- Coloured skin that protects the foam back of a toy quadcopter from scuffs.
- Datum: craft centre at ground level, nose toward -y.
- The back is a rounded arch in section, close to a superellipse of power 3. At each y, its half width, the height of its widest line and its crown are:
  - y = -130: 20, 155, 181 mm
  - y = -60: 42, 140, 194 mm
  - y = 0: 57, 132, 195 mm
  - y = 60: 38, 140, 184 mm
  - y = 130: 17, 149, 168 mm
- No load beyond handling and grass; weight counts against flight time.
- 20,000 a year, at toy cost.

The foam carries the shape, so the skin only has to be tough and light. Impact polystyrene sheet, 0.4 mm thick after forming, does that. An injection-moulded skin would need roughly three times the thickness to fill this length, and a dearer tool.

The sheet is vacuum formed over the shape of the back, 0.1 mm larger all round for the glue. A router then trims both flanks and cuts both ends square.

The skin runs from y = -118 to 121. Its edge rises from z = 166 at the nose in a shallow arch, then falls in a long hollow to 157 at the tail. That keeps it at least 7 mm above the widest line everywhere, so the formed sheet lifts straight off its tool and drops straight onto the foam.

CAD program (CadQuery, mm):

```python
"""Canopy."""

import math
import cadquery as cq

ARM_Z = 112
DRAFT = 1.5
RING_C, RING_IN, RING_OUT = 129.5, 121.5, 136.5
RING_LOW, RING_TOP, PARTING, BELLY_Z = 125, 153, 132, 108
RING_MID = (RING_IN + RING_OUT) / 2
SPINE_END = RING_C + RING_MID * math.pi / 2
RING_ROW = (RING_C - RING_OUT, RING_C - RING_IN, RING_LOW, RING_TOP, PARTING, 7, 5)
SPINE = [
    (-SPINE_END, *RING_ROW), (-318, *RING_ROW), (-292, -10, 7, 125, 153, 132, 7, 5), (-262, -15, 4, 125, 153, 132, 6, 5),
    (-231, -18, 2, 126, 156, 133, 4.5, 5), (-200, -23, 3, 133, 162, 141, 3.4, 5), (-165, -23, 14, 143, 172, 150, 2.9, 5),
    (-130, -20, 20, 148, 181, 155, 2.9, 5), (-108, -24, 24, 147, 186, 154, 2.9, 7), (-99, -27, 27, 137, 188, 151, 2.9, 10),
    (-90, -31, 31, 113, 190, 148, 2.9, 14), (-82, -34, 34, BELLY_Z, 191, 145, 2.9, 16), (-60, -42, 42, BELLY_Z, 194, 140, 2.9, 16),
    (-30, -53, 53, BELLY_Z, 195, 134, 2.8, 14), (0, -57, 57, BELLY_Z, 195, 132, 2.6, 12), (20, -55, 55, BELLY_Z, 193, 133, 2.6, 12),
    (40, -48, 48, BELLY_Z, 189, 136, 2.6, 12), (60, -38, 38, BELLY_Z, 184, 140, 2.6, 12), (80, -28, 28, BELLY_Z, 179, 145, 2.7, 12),
    (88, -25, 25, 113, 177, 147, 2.8, 12), (98, -22, 22, 135, 174, 150, 2.9, 8), (108, -19, 19, 143, 172, 150, 3, 6),
    (130, -17, 17, 142, 168, 149, 3.2, 5), (165, -13, 11, 135, 163, 142, 4, 5), (200, -10, 7, 129, 158, 136, 5.5, 5),
    (235, -8, 8, 126, 155, 133, 7, 5), (275, *RING_ROW), (SPINE_END, *RING_ROW)]
SPINE_STEP = 10
CANOPY_T, CANOPY_GLUE = 0.4, 0.1
CANOPY_EDGE, CANOPY_ARCH_R = [(-118, 166), (-25, 170.5), (121, 157)], 230  # nose, turn and tail


def slope(degrees):
    return math.tan(math.radians(degrees))


def even(rows, step, sizes):
    """Rows at even steps, on curves that pass through the given ones and never overshoot them."""
    steps = [math.hypot(b[0] - a[0], max(abs(v - u) for u, v in zip(a[1:sizes + 1], b[1:sizes + 1]))) for a, b in zip(rows, rows[1:])]
    rates = [[(v - u) / h for u, v in zip(a, b)] for a, b, h in zip(rows, rows[1:], steps)]
    slopes = [rates[0], *([2 * p * q / (p + q) if p * q > 0 else 0 for p, q in zip(a, b)] for a, b in zip(rates, rates[1:])), rates[-1]]
    out, count = [], round(sum(steps) / step)
    for i in range(count):
        s, k = i * sum(steps) / count, 0
        while s > steps[k]:
            s, k = s - steps[k], k + 1
        t, h = s / steps[k], steps[k]
        out.append([(1 + 2 * t) * (1 - t) ** 2 * a + t * (1 - t) ** 2 * h * p + t * t * (3 - 2 * t) * b + t * t * (t - 1) * h * q
                    for a, b, p, q in zip(rows[k], rows[k + 1], slopes[k], slopes[k + 1])])
    return [*out, rows[-1]]


def section(y, u0, u1, z0, z1, mid, upper, lower):
    """A rounded outline, widest at height mid, that leans in from there by the draft. Fullness 2 is an ellipse, 8 nearly square."""
    centre, half, edges = (u0 + u1) / 2, (u1 - u0) / 2, []
    for high, power in ((z1 - mid, upper), (z0 - mid, lower)):
        lean = slope(DRAFT) * abs(high)
        turns = [k * math.pi / 400 for k in range(401)]
        rise = [math.sin(t) ** (2 / power) if 0 < k < 400 else 0 for k, t in enumerate(turns)]
        fine = [cq.Vector(centre + (half - lean * r) * math.copysign(abs(math.cos(t)) ** (2 / power), math.cos(t)), y, mid + high * r)
                for t, r in zip(turns, rise)]
        run = [0]
        for a, b in zip(fine, fine[1:]):
            run.append(run[-1] + (b - a).Length)
        points, i = [fine[0]], 0
        for k in range(1, 16):
            s = run[-1] * k / 16
            while run[i + 1] <= s:
                i += 1
            points.append(fine[i] + (fine[i + 1] - fine[i]) * ((s - run[i]) / (run[i + 1] - run[i])))
        points.append(fine[-1])
        ways = [cq.Vector(-lean, 0, way * high).normalized() * (run[-1] / 16) for way in (1, -1)]
        edges.append(cq.Edge.makeSpline(points, tangents=ways, parameters=list(range(17)), scale=False))
    return cq.Wire.assembleEdges(edges)


def canopy_form(grow):
    """The back of the spine, grown by that much."""
    fine = even(SPINE, 0.5, 4)
    rows = [min(fine, key=lambda row: abs(row[0] - y)) for y in range(-130, 131, SPINE_STEP)]
    return cq.Solid.makeLoft([section(y, u0 - grow, u1 + grow, mid - 10, z1 + grow, mid, upper, 3) for y, u0, u1, _, z1, mid, upper, _ in rows])


def canopy_edge():
    """The lower edge from the side: an arch, and a long hollow that runs out at the tail."""
    nose, turn, tail = CANOPY_EDGE
    return cq.Workplane("YZ").moveTo(*nose).radiusArc(turn, CANOPY_ARCH_R).tangentArcPoint(tail, relative=False)


nose, tail, top = CANOPY_EDGE[0], CANOPY_EDGE[-1], 2 * ARM_Z
side = canopy_edge().lineTo(tail[0], top).lineTo(nose[0], top).close().extrude(RING_C, both=True)
canopy = (
    cq.Workplane(obj=canopy_form(CANOPY_GLUE + CANOPY_T))
    .cut(cq.Workplane(obj=canopy_form(CANOPY_GLUE)))
    .intersect(side)
)

result = canopy
```
